- Input shaft of the last reducer in a robot's wrist. A mitre gear drives it.
- Datum: where its axis crosses the driving shaft, which is 12.5 mm thick there; distances toward the tool, in mm.
- Mitre gear: bore 10, back face at 24, M4 set screw at 18.5.
- Two ball bearings, 10 × 30 × 9, at 24 to 33 and at 76.4 to 85.4. Their inner rings are 16.4 mm across.
- Reducer's wave generator: bore 8 with a flat 3.22 from the axis, hub from 86 to 98, flat from 90. The reducer holds it endwise, so it must be free to slide on the shaft.
- 5,200 rpm and 1 N m peak, in grease.
- Yearly quantity: 600.

No teeth and no seal run on this shaft, so plain C45 is enough. It is turned from both ends in a collet, and the two flats are milled. The two 10 mm journals are left oversize in turning and then ground to k5, 10.001 to 10.007 mm and not the drawn 10.01, since turning doesn't surely hold 6 µm.

The diameters step with the neighbours. A 10 mm journal carries the mitre gear and the first bearing, and starts at 9 to clear the crossing shaft by 2.75 mm. From 33 to 76.4 the shaft is 14 mm thick; both bearings seat on its ends, and 14 touches only their inner rings. After the second bearing it drops to 8 mm for the wave generator. Twisting stress there is about 13 MPa at the flat.

The driving flat lies 3.2 mm from the axis, 0.02 inside the hub's, so the flat lets the hub slide. The round must let it slide too, and at 8 mm, the bore's own size, it would have no play. So that end is drawn at 7.99 mm, and ground along with the journals to 8 g6, 7.986 to 7.995 mm: 5 to 14 µm under the bore's 8 mm. Seven millimetres of the driving flat engage, at about 75 MPa on the edge. The mitre gear's set screw gets a flat of its own, 0.3 deep.

CAD program (build123d, mm):

```python
"""Twist shaft."""

import itertools
import math
from collections import namedtuple
from build123d import *

UP, DOWN = Vector(0, 0, 1), Vector(0, 0, -1)
FRONT = Vector(1, 0, 0)
LEFT = Vector(0, 1, 0)
DRAFT = 1.5  # of most faces of the sand castings
STOCK = 2
LEAD = 0.5  # chamfer at the mouth of a seat
EDGE_BREAK = 0.3  # chamfer on the cut edges that a hand meets; small pieces are tumbled instead
TIGHT = 0.01  # of a journal in its ball bearing, k5
SLIDING = 0.01  # play of the shaft's end in the wave generator's bore, g6
SHAFT_FLAT = 0.3  # depth of the flat that a set screw bears on
PITCH = {3: 0.5, 4: 0.7, 5: 0.8, 6: 1, 8: 1.25, 10: 1.5, 12: 1.75, 16: 2, 20: 1.5}  # M20 x 1.5 is the thread of panel fittings, EN 60423


def sin(degrees):
    return math.sin(math.radians(degrees))


def cos(degrees):
    return math.cos(math.radians(degrees))


def plane(at, way):
    """The plane through a point that looks along way."""
    return Plane(origin=at, x_dir=(0, 1, 0) if abs(way.X) > 1e-6 else (1, 0, 0), z_dir=way)


def on(at, way):
    return Location(plane(at, way))


def oblong(w, h, r, u=0, v=0):
    return [(u + a * (w / 2 - r), v + b * (h / 2 - r), r) for a, b in ((-1, -1), (1, -1), (1, 1), (-1, 1))]


def flipped(circles):
    return [(u, -v, r) for u, v, r in circles[::-1]]


def arcs(circles):
    """For each circle of an outline: where its arc starts, its middle and its end."""
    ways = [math.degrees(math.atan2(b[1] - a[1], b[0] - a[0]) + math.asin((a[2] - b[2]) / math.dist(a[:2], b[:2]))) for a, b in zip(circles, circles[1:] + circles[:1])]
    found = []
    for (u, v, r), come, go in zip(circles, ways[-1:] + ways, ways):
        turn = (go - come) % 360 if r >= 0 else -((come - go) % 360)
        found.append([(u + r * sin(come + turn * f), v - r * cos(come + turn * f)) for f in (0, 0.5, 1)])
    return found


def outline(circles):
    bends, edges = arcs(circles), []
    for (start, middle, end), following in zip(bends, bends[1:] + bends[:1]):
        if math.dist(start, end) > 1e-6:
            edges.append(Edge.make_three_point_arc(start, middle, end))
        edges.append(Edge.make_line(end, following[0]))
    return Face(Wire(edges))


def slab(circles, at, way, high, draft=0, edge=0):
    """An outline extruded along way, with draft, and with its far edge rounded. Seen from the left, v still points up."""
    base = plane(at, way)
    with BuildPart() as body:
        extrude(base * outline(flipped(circles) if way in (LEFT, DOWN) else circles), amount=high, dir=way, taper=draft)
        if edge:
            fillet(body.faces().sort_by(Axis(at, way))[-1].edges(), edge)
    return body.part


def turned(profile, at=(0, 0, 0), way=UP):
    """A profile of (radius, height) or (radius, height, corner radius), revolved about way."""
    with BuildPart() as body:
        with BuildSketch(Plane.XZ) as section:
            Polygon(*[p[:2] for p in profile], align=None)
            for p in profile:
                if len(p) > 2:
                    fillet(section.vertices().sort_by_distance(p[:2])[0], p[2])
        revolve(axis=Axis.Z)
    return on(at, way) * body.part


def plug(d, at, way, length, draft=DRAFT):
    return Solid.make_cone(d / 2, d / 2 - length * math.tan(math.radians(draft)), length, plane(at, way))


def block(x0, x1, y0, y1, z0, z1):
    return Solid.make_box(x1 - x0, y1 - y0, z1 - z0, Plane((x0, y0, z0)))


Facing = namedtuple("Facing", "at way w h high")
Seat = namedtuple("Seat", "at way d high mouth island", defaults=(0, 0))
Mouth = namedtuple("Mouth", "at way d")  # the lead-in of a seat that is bored from the other side
Pocket = namedtuple("Pocket", "at way shape high")
Undercuts = namedtuple("Undercuts", "at way toward floor wide")  # screw seats behind a flange: toward each of some points, and from floor outward
Rim = namedtuple("Rim", "at way openings outline", defaults=((0, 0), True))  # the broken edges of a face: its openings between two mean diameters, and its outline
Holes = namedtuple("Holes", "points way d depth kind fine lead", defaults=("drill", 0, 0))  # drill, sink (it ends in the drill's point), flat, ream, bottom (reamed down to the point) or tap; the pitch of a fine thread; a countersunk mouth


def pitch_of(holes):
    return holes.fine or PITCH[holes.d]


def swept(cut):
    """What a feature takes away."""
    if isinstance(cut, Facing):
        return [plane(cut.at, cut.way) * block(-cut.w / 2, cut.w / 2, -cut.h / 2, cut.h / 2, 0, cut.high)]
    if isinstance(cut, Pocket):
        return [slab(cut.shape, cut.at, cut.way, cut.high)]
    if isinstance(cut, Mouth):
        return [plug(cut.d + 2 * LEAD, cut.at, -cut.way, 2 * LEAD, 45)]
    if isinstance(cut, Undercuts):
        return [Plane(cut.at, x_dir=p - Vector(cut.at), z_dir=cut.way) * block(cut.floor, cut.floor + 20, -50, 50, -cut.wide, 0) for p in cut.toward]
    if isinstance(cut, Seat):
        r, inner = cut.d / 2, cut.island / 2
        wall = [(r, cut.mouth - LEAD), (r + LEAD, cut.mouth), (r + LEAD, cut.mouth + 0.01), (r, cut.mouth + 0.01)] if cut.mouth else []
        return [turned([(inner, 0), (r, 0), *wall, (r, cut.high), (inner, cut.high)], cut.at, cut.way)]
    over, point = (STOCK + 0.3, 0.3 * cut.d) if cut.kind in ("sink", "bottom") else (0.3, 0)
    profile = [(0, over), (cut.d / 2, over), (cut.d / 2, -cut.depth), (0, -cut.depth - point)]
    if cut.kind in ("tap", "ream"):  # the drill goes on below the thread or the reamed length
        r, deep = ((cut.d - pitch_of(cut)) / 2, cut.depth + 2.5 * pitch_of(cut)) if cut.kind == "tap" else (cut.d / 2 - 0.1, cut.depth + 1)
        profile[3:] = [(r, -cut.depth), (r, -deep), (0, -deep - 0.36 * r)]
    if cut.lead:
        profile[1:2] = [(cut.d / 2 + cut.lead + over, over), (cut.d / 2, -cut.lead)]
    hole = turned(profile)
    return [on(p, cut.way) * hole for p in cut.points]


def rim_faces(skin, rim):
    return [each for each in skin if each.is_planar and abs((each.center() - rim.at).dot(rim.way)) < 0.01 and each.normal_at().dot(rim.way) > 0.999]


def rim_edges(skin, rim):
    """Among the faces of a part: those edges of the rim from which a side falls away."""
    wires = [wire for flat in rim_faces(skin, rim) for wire in [flat.outer_wire()] * rim.outline + [w for w in flat.inner_wires() if rim.openings[0] < w.length / math.pi < rim.openings[1]]]
    found = [edge for wire in wires for edge in wire.edges()]
    return [edge for side in skin for edge in side.edges() if edge in found and side.distance_to(edge @ 0.5 - rim.way * EDGE_BREAK) < EDGE_BREAK / 2]


def machine(cuts):
    """Takes the features off the part that is being built. Rims that follow each other are broken at once, since they may meet."""
    for kind, run in itertools.groupby(cuts, type):
        if kind is Rim:
            chamfer(list(dict.fromkeys(edge for rim in run for edge in rim_edges(faces(), rim))), EDGE_BREAK)
        else:
            for cut in run:
                add(swept(cut), mode=Mode.SUBTRACT)


Washer = namedtuple("Washer", "bore outside thick")
SHAFT_SHIM = Washer(22, 29.9, 0.5)
Bearing = namedtuple("Bearing", "bore outside width")
B6800 = Bearing(10, 19, 5)
B6200 = Bearing(10, 30, 9)
NOSE_FACE = 98
MITRE_BACK = 24  # mounting distance
TWIST_PILOT_LONG, END_FLOAT, TWIST_FLAT = 12, 0.1, 3.2
TWIST_BEARINGS = (MITRE_BACK, NOSE_FACE - TWIST_PILOT_LONG - END_FLOAT - SHAFT_SHIM.thick - B6200.width)


def journal(d, start, end, lead_start=False, lead_end=False):
    r = d / 2
    return ([(r - LEAD, start), (r, start + LEAD)] if lead_start else [(r, start)]) + ([(r, end - LEAD), (r - LEAD, end)] if lead_end else [(r, end)])


PRESSED = B6800.bore + TIGHT
MITRE_SET = Holes([(10, 0, MITRE_BACK - 5.5)], FRONT, 4, 6, "tap")
TWIST_SHAFT = [*journal(PRESSED, 9, TWIST_BEARINGS[0] + B6200.width, True), *journal(14, TWIST_BEARINGS[0] + B6200.width, TWIST_BEARINGS[1]),
               *journal(PRESSED, TWIST_BEARINGS[1], TWIST_BEARINGS[1] + B6200.width, False, True), *journal(8 - SLIDING, TWIST_BEARINGS[1] + B6200.width, NOSE_FACE - 1, False, True)]
TWIST_SHAFT_CUTS = [Pocket((TWIST_FLAT, 0, NOSE_FACE - 4), FRONT, oblong(24, 13, 4.5), 2), Pocket((B6200.bore / 2 - SHAFT_FLAT, 0, MITRE_SET.points[0][2]), FRONT, oblong(24, 8, 3.5), 2)]


def closed(profile):
    return [(0, profile[0][1]), *profile, (0, profile[-1][1])]


casting = (turned(closed(TWIST_SHAFT)), [])
cuts = TWIST_SHAFT_CUTS

outer, rooms = casting
with BuildPart() as piece:
    add(outer)
    for room in rooms:
        add(room, mode=Mode.SUBTRACT)
    machine(cuts)

result = piece.part
```
